Live solder joints and parts on the underside of a router's main board face a steel floor 9 mm below. A loose screw or a bowed board must not short them to it.
- Zero is case centre and front face; mm. The floor is free from x -80.3 to 219, and from the front panel's lap at y 21.5 to the next board at y 249.
- Posts of 4.2 diameter pass through at (y:x) 30:-55/160, 33:209, 45:-55, 82:-73/8/81/148, 109.5:-68.5/18.5, 118:46/134, 130:209, 150.5:-68.5, 182:46/134, 226.5:-68.5/18.5, 242:60/209.
- Behind the two supplies, which end at y 220, an arm of the main board spans x -208 to -50 and y 222 to 268 over the same floor. It carries their 12 V, 400 W sockets. Its posts, also 4.2, are at 243:-203/-146.5 and 262:-60. An upright baffle stands on the floor at x -80.3 to -79.5 from y 200 back; the next board starts at x -46, and the fans at y 271.
- A label tag slides 1.1 above the floor round x -55 and must not rub.
- It stays put without taking up any screw, and a foam strip is glued on top.
- Flame-retardant, -40 to 65 °C.
- 3,000 a year.

A sheet of flame-retardant polycarbonate film, glued to the floor, covers nearly all the floor from x -80.3 to 219 and y 21.5 to 249, and adds almost no height. At 0.5 mm it leaves 0.6 mm under the label tag and gives the foam strip a flat face to stick to.

The film runs from x -79 to 214 and from y 25.5 to 249. It stays 4 mm behind the panel's lap, so the two never overlap if the film is laid slightly off.

Behind the supplies, a loose M3x8 screw, 10.4 mm long with its head, could bridge the 9 mm under the board's arm and short a 12 V joint to bare floor. So the film has a tab from x -79 to -48 that runs back to y 270.

The baffle stands on the floor beside the tab, so the rest of the arm needs a second piece, which is a part of its own. It is the same 0.5 mm film, glued the same way, from x -210 to -81 and y 222 to 270, with 5.5 mm holes at x -203 and -146.5, y 243. It still has to be drawn and put on the parts list; without it, the floor under both sockets stays bare. With it, the 0.5 and 0.7 mm of floor left beside the baffle are too narrow for a tilted screw's edge to reach down past the film.

Each post gets a 5.5 mm hole, 0.65 mm clear all round. The film then drops over its twenty-one posts at once without being stretched into place. The narrowest strip between a hole and the edge is 1.75 mm, enough to handle without tearing.

The outline has only straight edges and round holes, so a steel-rule die cuts it in one stroke.

The model, in CadQuery:

```python
"""Insulator."""

import cadquery as cq

T = 1
LAP_Y = 21.5
INSULATOR_T = 0.5
FOAM_SQUEEZED = 1.6
SUPPLY_L = 220
TAG_X = -55
TAG_POSTS = [(TAG_X, 30), (TAG_X, 45)]
BOARD_X, BOARD_Y = (-208, -79, 214), (1.4, T + FOAM_SQUEEZED, SUPPLY_L + 2, 247)
BUS_X, BUS_Y = -50, 268  # far corner of the arm behind the supplies
BOARD_SCREWS = [(-73, 82), (8, 82), (81, 82), (148, 82), (160, 30), (209, 33), (209, 130),
                (209, 242), (60, 242), (-60, 262), (-146.5, 243), (-203, 243)]
CHIP_AT = (90, 150)
MODULE_AT = (-25, 168)
MODULE_SIZE = (95, 125)
MODULE_HOLES = [(i * (MODULE_SIZE[0] / 2 - 4), j * (MODULE_SIZE[1] / 2 - 4)) for i in (-1, 1) for j in (-1, 1)]
MODULE_HOLES += [(4 - MODULE_SIZE[0] / 2, MODULE_SIZE[1] / 2 - 80)]
MODULE_SCREWS = [(MODULE_AT[0] + x, MODULE_AT[1] + y) for x, y in MODULE_HOLES]
FIN_PITCH = 5.5
SWITCH_SINK = (8, 80, 24)


def sink_holes(sink, at=(0, 0)):
    lane, length, _ = sink
    return [(at[0] + i * lane * FIN_PITCH, at[1] + j * (length / 2 - 8)) for i in (-1, 1) for j in (-1, 1)]


SINK_SCREWS = sink_holes(SWITCH_SINK, CHIP_AT)
STANDOFFS = BOARD_SCREWS + MODULE_SCREWS + SINK_SCREWS

# Under the board's arm, as far as the baffle; the floor beyond needs a separate part, still to be drawn
tab = (
    cq.Workplane("XY", origin=(BOARD_X[1], BOARD_Y[2], 0))
    .box(BUS_X + 2 - BOARD_X[1], BUS_Y + 2 - BOARD_Y[2], INSULATOR_T, centered=False)
)

film = (
    cq.Workplane("XY", origin=(BOARD_X[1], LAP_Y + 4, 0))
    .box(BOARD_X[2] - BOARD_X[1], BOARD_Y[-1] + 2 - (LAP_Y + 4), INSULATOR_T, centered=False)
    .union(tab)
    .faces(">Z")
    .workplane(origin=(0, 0, 0))
    .pushPoints([p for p in STANDOFFS + TAG_POSTS if p[1] > LAP_Y + 4])
    .hole(2 * 2.75)
)

result = film
```
